The hood covers the air cylinder of a 3.9 kg bench crimper, and the whole machine hangs from it when carried. Lengths count from the inside of the front end plate, heights from the floor rails.

- Rails: 14 mm wide, 72 mm apart. M4 screws come up through them at 28 and 92 mm, 42 mm either side of the middle.
- Cylinder: 94 mm wide, with feet 71 mm wide between the rails, and 82 mm high. It is in place before the hood slides on from behind.
- Nose guard: reaches 15.5 mm into the front, up to 89.8 mm high.
- Handle: two M6 screws on the centreline at 15 and 105 mm, ending 6 mm below the hood's top face.
- End plates: 120 mm apart, screwed to small steel lugs that are welded inside the hood.

The machine may be 115 mm wide. It works in dry workshops and gets knocked about. Yearly need: 1,000.

Lifting puts 3.9 × 9.81 = 38 N on the hood, at worst all at one handle screw, so thin sheet will do. I use 1.21 mm DC01, which bends and welds easily, cut by laser, bent to an inverted U and powder coated once the lugs are in.

At 100 mm wide it passes the cylinder with 1.8 mm on each side. It is 100.8 mm high, so the front handle screw ends about 5 mm above the nose guard.

The lower edges fold inward by 14 mm and lie on the rails. Their screws then come from below and no heads show. The 72 mm left between these flanges lets the cylinder's feet pass with 0.5 mm on each side.

The sheet is too thin to tap: an M6 thread would have about one turn. Four 5.4 mm and two 8.7 mm holes therefore take clinch nuts. The top corners have a 21 mm radius.

The model, in build123d:

```python
"""Hood. x counts rearward from 2 mm ahead of the front end plate's inside, z upward from 12.7 mm below the top of the rails."""

from build123d import *

CLINCH = {4: (5.4, 7.9, 2), 6: (8.7, 11, 4)}  # shank, body and height of the clinch nuts
HOOD_M = 4
HANDLE_M = 6
WIDTH = 100
BASE_T = 6.35  # stock plate
FLOOR_TOP = 2 * BASE_T
HOOD_FRONT, HOOD_REAR, HOOD_TOP, HOOD_R = 2, 122, 113.5, 21
HOOD_LENGTH = HOOD_REAR - HOOD_FRONT
HOOD_MID = (HOOD_FRONT + HOOD_REAR) / 2
HOOD_T, HOOD_FLANGE = 1.21, 14
HOOD_SCREWS = [(HOOD_MID + dx, y) for dx in (-32, 32) for y in (-42, 42)]
HANDLE_CENTRES = 90
HANDLE_SCREWS = [HOOD_MID + s * HANDLE_CENTRES / 2 for s in (-1, 1)]


def outline(corners, origin=Vector()):
    """A polygon through corners (x, y, radius), anticlockwise, seen from origin."""
    points = [Vector(x, y) - origin for x, y, _ in corners]
    with BuildSketch(mode=Mode.PRIVATE) as shape:
        Polygon(*points, align=None)
        for point, (_, _, radius) in zip(points, corners):
            if radius:
                fillet(shape.vertices().sort_by_distance(point)[0], radius)
    return shape.sketch


def arch(inset, bottom, bottom_r):
    """The housing's cross section, so far inside its skin."""
    y, top = WIDTH / 2 - inset, HOOD_TOP - inset
    return outline([(-y, bottom, bottom_r), (y, bottom, bottom_r), (y, top, HOOD_R - inset), (-y, top, HOOD_R - inset)])


with BuildPart() as part:
    with BuildSketch(Plane.YZ.offset(HOOD_FRONT)):
        add(arch(0, FLOOR_TOP, 2 * HOOD_T))
        add(arch(HOOD_T, FLOOR_TOP + HOOD_T, HOOD_T), mode=Mode.SUBTRACT)
        with Locations((0, FLOOR_TOP)):
            Rectangle(WIDTH - 2 * HOOD_FLANGE, 4 * HOOD_T, mode=Mode.SUBTRACT)
    extrude(amount=HOOD_LENGTH)
    with Locations(*[(x, y, FLOOR_TOP + HOOD_T) for x, y in HOOD_SCREWS]):
        Hole(CLINCH[HOOD_M][0] / 2, HOOD_T)
    with Locations(*[(x, 0, HOOD_TOP) for x in HANDLE_SCREWS]):
        Hole(CLINCH[HANDLE_M][0] / 2, HOOD_T)

result = part.part
```
